Each belt drive in our robot has an idler wheel on a fixed, overhung axle. Please design that axle; we need 1,200 a year.

Datum: the face of the aluminium plate that holds it, measured outwards. The plate has a reamed 8.00 mm hole and is at least 8 mm thick. The wheel spans 9 to 21 mm from the face and runs on two 5 x 13 x 4 ball bearings, at 9.5 to 13.5 and 15.3 to 19.3. Their inner rings are 7.6 mm across. A circlip for a 5 mm shaft, 0.6 thick, keeps them on. Nothing may stand out beyond the wheel's outer face.

The belt pulls at 15 mm from the face: 70 N at rest, and up to 314 N if the motor stalls against a stop. On two drives the first 8 mm cross a slot 11 mm wide. Dry indoor air. The axle must not work loose.

Bending at the root of the 5 mm journal governs. A stall gives 314 x 5.5 = 1,730 N mm there, and over 12.3 mm³ that is 140 MPa. Quenched and tempered 42CrMo4 carries it with a wide margin, even with the sharp step.

The foot is 8.04 mm thick and 7.5 long. Pressed into the 8.00 hole it needs no screw, and it stays inside an 8 mm plate. A 10 mm collar seats on the plate's face and takes the tilt. It ends at 8.5 mm, half a millimetre short of the wheel.

From there a 7 mm shoulder reaches the first bearing. It is smaller than the 7.6 mm inner ring, so it touches nothing that turns. The groove, 4.8 mm across and 0.7 wide, starts at 19.3 mm, right behind the second bearing. The end is flush with the wheel at 21.

It is sawn from bright 10 mm bar, so the collar needs no turning, then turned at both ends and blackened.

The part in OpenSCAD (millimetres):

```openscad
// Idler axle.

$fn = 96;
eps = 0.01;

LEAD_IN = 0.3;
FLANGES = [9, 21];
BEARING_BORE = 5;
BEARING_W = 4;
BEARING_Z = [9.5, 15.3];
AXLE_SEAT = 8;
AXLE_FIT = 0.04;
AXLE_GRIP = 7.5;
AXLE_COLLAR = 10;
AXLE_SHOULDER = 7;
CLIP_GROOVE = [4.8, 0.7];
CLIP_Z = BEARING_Z[1] + BEARING_W;

module rod(d, z0, z1) {
    translate([0, 0, z0])
        cylinder(d = d, h = z1 - z0);
}

// Revolves corners (radius, z) about z.
module turned(profile) {
    rotate_extrude()
        polygon(profile);
}

AXLE_FOOT = [
    [(AXLE_SEAT + AXLE_FIT) / 2 - LEAD_IN, -AXLE_GRIP],
    [(AXLE_SEAT + AXLE_FIT) / 2, LEAD_IN - AXLE_GRIP],
    [(AXLE_SEAT + AXLE_FIT) / 2, 0]
];
AXLE_JOURNAL = [
    [AXLE_SHOULDER / 2, BEARING_Z[0] - 1],
    [AXLE_SHOULDER / 2, BEARING_Z[0]],
    [BEARING_BORE / 2, BEARING_Z[0]],
    [BEARING_BORE / 2, FLANGES[1] - LEAD_IN],
    [BEARING_BORE / 2 - LEAD_IN, FLANGES[1]]
];

module ring(bore, outside, z0, z1) {
    difference() {
        rod(outside, z0, z1);
        rod(bore, z0 - eps, z1 + eps);
    }
}

module axle() {
    difference() {
        turned(concat(
            [[0, -AXLE_GRIP]],
            AXLE_FOOT,
            [[AXLE_COLLAR / 2, 0], [AXLE_COLLAR / 2, AXLE_JOURNAL[0][1]]],
            AXLE_JOURNAL,
            [[0, FLANGES[1]]]
        ));
        ring(CLIP_GROOVE[0], AXLE_COLLAR, CLIP_Z, CLIP_Z + CLIP_GROOVE[1]);
    }
}

axle();
```
